- Where a round robot base's front cover meets its rear hatch, this part on the left side keeps both flush and ties them to the bottom plate.
- Datum: floor, midway between the wheels; x to the left, y to the rear.
- Both shells: inside radius 234 mm at z = 112; seam at y = 65.
- M4 screws enter radially at z = 112: two through the cover, 97.5 and 102.5 degrees from the front, one through the hatch at 110 degrees.
- Plate: top at z = 79.5, radius 224, cut away for the wheel ahead of y = 68. It has an M4 thread at x = 205.5, y = 77.
- The part stays on the cover when this slides off forward, past the tyre (outer face x = 198, top z = 125) and the hub (to x = 206, top z = 77.5).
- Knocks from shoes; damp floors.
- 120 a year.

The part has to match the inside of a doubly curved shell, carry three radial threads and stand on a flat plate. Sintered PA12 gives that shape with no tool, and it stays unpainted because nobody sees it.

Its main body is a curved band between 224 mm radius and the shell, about 10 mm thick at screw height. That is enough for 8 mm heat-set inserts. The band runs from y = 21 to 92 and from z = 100 to 124, so it backs both sides of the seam. Two screws keep it on the cover and the third holds the hatch.

Ahead of y = 68 there is no plate to stand on. The band therefore reaches down only behind the wheel opening, with a slanted edge in front. There a 5 mm foot takes one M4 screw through a 4.5 mm hole. The foot starts at x = 200, 2 mm outside the tyre, and runs 2 mm above the hub, so the cover can slide forward with the part on it.

CAD program (FreeCAD, mm):

```python
"""Left cover bracket."""

import FreeCAD as App
import Part
from FreeCAD import Vector

HEAVY = 7.94
CLEAR = {3: 3.4, 4: 4.5, 5: 5.5, 6: 6.6, 8: 9}  # clearance holes for screws
INSERT_L = {3: 6, 4: 8}  # heat-set inserts, in holes of d + 1
PLATE_Z = 70
PLATE_T = 9.53
PLATE_TOP = PLATE_Z + PLATE_T
PILLAR_L = 108
DECK_Z = PLATE_TOP + PILLAR_L
DECK_TOP = DECK_Z + HEAVY
WHEEL_BAY = (157, 68)
COVER_WALL = 4
COVER_TOP = DECK_TOP + COVER_WALL
COVER = [(211, 32), (222, 46), (232, 72), (238, 112), (229, 149), (204, 181), (164, COVER_TOP)]  # radius, z
COVER_ENDS = [Vector(0.7, 0, 0.7), Vector(-1, 0, 0)]  # its ways at the bottom and the top
COVER_R, PORT_Z = COVER[3]
COVER_SCREW_ANGLES, HATCH_SCREW_ANGLE = (97.5, 102.5), 110  # from the front
BRACKET_R, BRACKET_FOOT_X, BRACKET_FOOT_T = 224, 200, 5  # a bracket backs each seam; it stays on the cover, and passes outside the tyre
BRACKET = [(WHEEL_BAY[1], PLATE_TOP), (92, PLATE_TOP), (92, 124), (21, 124), (21, 100), (48, 100)]  # y, z
BRACKET_HOLES = [(s * 205.5, 77) for s in (1, -1)]
BOND = 0.1


def block(x0, x1, y0, y1, z0, z1):
    return Part.makeBox(x1 - x0, y1 - y0, z1 - z0, Vector(x0, y0, z0))


def rod(start, way, d, length):
    return Part.makeCylinder(d / 2, length, start, way)


def spline(points, ends):
    """A smooth cubic through the points, with exactly these derivatives at its ends."""
    n = len(points) - 1
    steps = [(points[i + 1] - points[i]).Length for i in range(n)]
    slopes = [(points[i + 1] - points[i]) * (1 / steps[i]) for i in range(n)]

    # the derivatives at the points, for a continuous curvature
    ways, q = [ends[0]], [0.0]
    for i in range(1, n):
        a, c = steps[i], steps[i - 1]
        scale = 1 / (2 * (a + c) - a * q[-1])
        ways.append(((slopes[i - 1] * a + slopes[i] * c) * 3 - ways[-1] * a) * scale)
        q.append(c * scale)
    ways.append(ends[1])
    for i in range(n - 1, 0, -1):
        ways[i] = ways[i] - ways[i + 1] * q[i]

    poles = [points[0], points[0] + ways[0] * (steps[0] / 3)]
    for i in range(1, n):
        a = points[i - 1] + ways[i - 1] * (steps[i - 1] / 3)
        b = points[i] - ways[i] * (steps[i - 1] / 3)
        poles.append(a + (b - a) * ((steps[i - 1] + steps[i]) / steps[i - 1]))
    poles += [points[n] - ways[n] * (steps[n - 1] / 3), points[n]]

    knots = [0.0]
    for step in steps:
        knots.append(knots[-1] + step)
    curve = Part.BSplineCurve()
    curve.buildFromPolesMultsKnots(poles, [4] + [1] * (n - 1) + [4], knots, False, 3)
    return curve.toShape()


def cover_line(inset=0):
    """The base cover's section in x and z, so far inside its outer face."""
    line = spline([Vector(r, 0, z) for r, z in COVER], COVER_ENDS)
    spots = []
    for k in range(17):
        u = line.getParameterByLength(line.Length * k / 16)
        spots.append(line.valueAt(u) + line.tangentAt(u).cross(Vector(0, 1, 0)) * inset)
    return spline(spots, COVER_ENDS)


def cover_body(inset=0):
    """The base cover as a closed solid."""
    line = cover_line(inset)
    low, high = line.valueAt(line.FirstParameter), line.valueAt(line.LastParameter)
    rest = Part.makePolygon([high, Vector(0, 0, high.z), Vector(0, 0, low.z), low])
    return Part.Face(Part.Wire([line, *rest.Edges])).revolve(Vector(0, 0, 0), UP, 360)


UP = Vector(0, 0, 1)
DOWN = Vector(0, 0, -1)


def insert_hole(at, way, size=4):
    return rod(at, way, size + 1, INSERT_L[size] + 4)


def radial(angle, r):
    """A place on the cover's widest line, at an angle from the front, with z pointing out."""
    turn = App.Placement(Vector(0, 0, 0), App.Rotation(Vector(0, 0, 1), angle))
    return turn * App.Placement(Vector(0, -r, PORT_Z), App.Rotation(Vector(1, 0, 0), 90))


BRACKET_INSERTS = [radial(s * angle, COVER_R - COVER_WALL - BOND) for s in (1, -1) for angle in (*COVER_SCREW_ANGLES, HATCH_SCREW_ANGLE)]


def make_left_cover_bracket():  # it holds cover and hatch flush, and stands on the bottom plate
    (front, low), (back, _) = BRACKET[:2]
    profile = Part.makePolygon([Vector(0, y, z) for y, z in BRACKET + BRACKET[:1]])
    bracket = Part.Face(profile).extrude(Vector(COVER_R, 0, 0))
    bracket = bracket.cut(rod(Vector(0, 0, 0), UP, 2 * BRACKET_R, DECK_Z))
    foot = block(BRACKET_FOOT_X, COVER_R, front, back, low, low + BRACKET_FOOT_T)
    bracket = bracket.fuse(foot).removeSplitter()
    bracket = bracket.common(cover_body(COVER_WALL))
    bracket = bracket.cut(rod(Vector(*BRACKET_HOLES[0], low), UP, CLEAR[4], BRACKET_FOOT_T))
    for place in BRACKET_INSERTS[:3]:
        bracket = bracket.cut(insert_hole(Vector(0, 0, 1), DOWN).transformed(place.toMatrix()))
    return bracket.removeSplitter()


result = make_left_cover_bracket()
Part.show(result)
```
